Between a badge reel's cord and the strap below it goes a small closed loop.

- Above: a plastic bob 5.4 mm across, with a 1.6 mm cross hole. The bob ends 2.6 mm below the hole's centre. The loop hangs in this hole and must not come out of it.
- Below: a strap with an eyelet of 4 mm bore. The strap reaches 4.7 mm above the eyelet's centre, and the eyelet is about 2.5 mm thick in all. It must rock freely on the loop.
- Load: a 20 N snatch, straight down.
- It is closed by hand with pliers at the bench, through eyelet and bob together.
- It touches skin and clothing: no rust and no burrs.
- Keep it short, under 12 mm. Yearly need: 50,000.

I bend the link from 1.2 mm stainless 304 wire into a D and tumble it to take off the burrs. Bent wire needs no mould and can be sprung open once to thread it.

The two straight ends meet inside the bob's cross hole with a gap of 0.2 mm. The joint is hidden there, and neither end can slip out while the loop is shut. The corners have a 1.2 mm inside radius, one wire thickness, and begin at the bob's surface.

The bow has a 4.5 mm radius on the wire's centre line, which leaves 7.8 mm inside for the eyelet to rock. The sides place the bow 8.7 mm below the ends, so the strap's top clears the bob by about 3 mm. The link is 9.9 mm high overall.

Each side carries 10 N. Its lever to the load in bob or eyelet is 4.5 mm at most, so the wire sees about 10 x 4.5 / 0.17 = 265 MPa, well within drawn wire.

The model, in FreeCAD:

```python
"""Link."""

import math

import FreeCAD as App
import Part
from FreeCAD import Vector

WIRE_D = 1.2
LINK_R, LINK_CORNER, LINK_SIDE, LINK_GAP = 4.5, 1.8, 2.4, 0.2

corner_x = LINK_R - LINK_CORNER
corner_mid = LINK_CORNER * math.sqrt(0.5)
side_end = -LINK_CORNER - LINK_SIDE

start = Vector(LINK_GAP / 2, 0, 0)
p1 = Vector(corner_x, 0, 0)
m1 = Vector(corner_x + corner_mid, -LINK_CORNER + corner_mid, 0)
p2 = Vector(LINK_R, -LINK_CORNER, 0)
p3 = Vector(LINK_R, side_end, 0)
bottom = Vector(0, side_end - LINK_R, 0)
p4 = Vector(-LINK_R, side_end, 0)
p5 = Vector(-LINK_R, -LINK_CORNER, 0)
m2 = Vector(-corner_x - corner_mid, -LINK_CORNER + corner_mid, 0)
p6 = Vector(-corner_x, 0, 0)
end = Vector(-LINK_GAP / 2, 0, 0)

line = Part.Wire([
    Part.LineSegment(start, p1).toShape(),
    Part.Arc(p1, m1, p2).toShape(),
    Part.LineSegment(p2, p3).toShape(),
    Part.Arc(p3, bottom, p4).toShape(),
    Part.LineSegment(p4, p5).toShape(),
    Part.Arc(p5, m2, p6).toShape(),
    Part.LineSegment(p6, end).toShape(),
])

profile = Part.Wire([Part.makeCircle(WIRE_D / 2, start, Vector(1, 0, 0))])
link = line.makePipeShell([profile], True, False)

result = link
Part.show(result)
```
